A drone that lands on its belly has a servo arm and pushrod hanging under each wing. This piece shields them from stones and stubble. y is forward of the elevon's hinge line, z up from it, in mm.
- The arm turns about y = 103, z = -6. It swings 45 degrees each way, and its end reaches 12.8 from that axis.
- The rod runs from y = 103, z = -16 back to y = 1, z = -20. Its end fittings are 5 high and 7 wide.
- The control horn behind reaches down to z = -23 and must stay free to swing.
- The wing offers a seat 31 wide: level at z = -12.5 from y = 142 to 85, then rising to z = -7.5 at y = 8.
- It must come off for service.
- 2,000 a year; a few grams at most.

What the guard needs is a thin, tough skin over a moving linkage, which is a job for vacuum-formed ABS. Sheet of 1 mm thins to about 0.8 mm as it draws, and the single form has no undercuts.

The channel is 15 mm wide at its floor and opens by 8 degrees a side, so it clears the end fittings and leaves the form easily. The floor slopes down to z = -24 inside at the back. That keeps about 2 mm under the arm and the rod's fittings, and puts the outside 1.8 mm lower than the horn, so an obstacle meets the guard first.

The nose is a ramp of about 23 degrees, which lifts the wing over a stone instead of catching it. The back is open for the horn. Flanges of at least 4 mm follow the seat's slope on both sides and give room for adhesive that can be peeled.

CAD program (CadQuery, mm):

```python
"""Linkage guard. A skid over servo arm and pushrod, open toward the horn"""

import math
import cadquery as cq

GUARD_SEAT, GUARD_FLOOR = [(140, -12.5), (85, -12.5), (8, -7.5)], [(137, -11.5), (116, -20.5), (8, -24)]
GUARD_W, GUARD_CHANNEL, GUARD_DRAFT, GUARD_R, GUARD_T = 30, 15, 8, 3, 0.8


def profile_bar(points, x0, x1):
    """A side view (y, z) drawn from x0 to x1."""
    return cq.Workplane("YZ", origin=(x0, 0, 0)).polyline(points).close().extrude(x1 - x0)


def guard_seat(reach=0):
    """Side view (y, z) of the guard's seat, drawn on by `reach` at both ends."""
    (front, level), knee, (back, z) = GUARD_SEAT
    return [(front + reach, level), knee, (back - reach, z + reach * (z - level) / (knee[0] - back))]


def guard_form(grow=0, reach=10):
    """The shape that the guard is drawn over, reaching past its edges: the seat, and a keel with a ramp at its nose"""
    seat, lean = [(y, z - grow) for y, z in guard_seat(reach)], math.tan(math.radians(GUARD_DRAFT))
    nose, knee, (back, low) = GUARD_FLOOR
    floor = [nose, knee, (back - reach, low + reach * (low - knee[1]) / (knee[0] - back))]

    def section(y, z):
        half, high = GUARD_CHANNEL / 2 + grow, -2 - z + grow
        corners = [(-half, z - grow), (half, z - grow), (half + high * lean, -2), (-half - high * lean, -2)]
        outline = cq.Sketch().polygon([*corners, corners[0]]).vertices("<Y").fillet(GUARD_R + grow)
        return outline.moved(cq.Location(cq.Vector(0, 0, -y)))

    keel = cq.Workplane("XZ").placeSketch(*[section(y, z) for y, z in floor]).loft(ruled=True)
    return keel.union(
        profile_bar([*seat, (seat[-1][0], 0), (seat[0][0], 0)], -GUARD_W / 2 - reach, GUARD_W / 2 + reach)
    )


front, back = GUARD_SEAT[0][0], GUARD_SEAT[-1][0]
guard = (
    guard_form(GUARD_T)
    .intersect(cq.Workplane("XY").box(GUARD_W, front - back, 80).translate((0, (front + back) / 2, 0)))
    .cut(guard_form())
)

result = guard
```
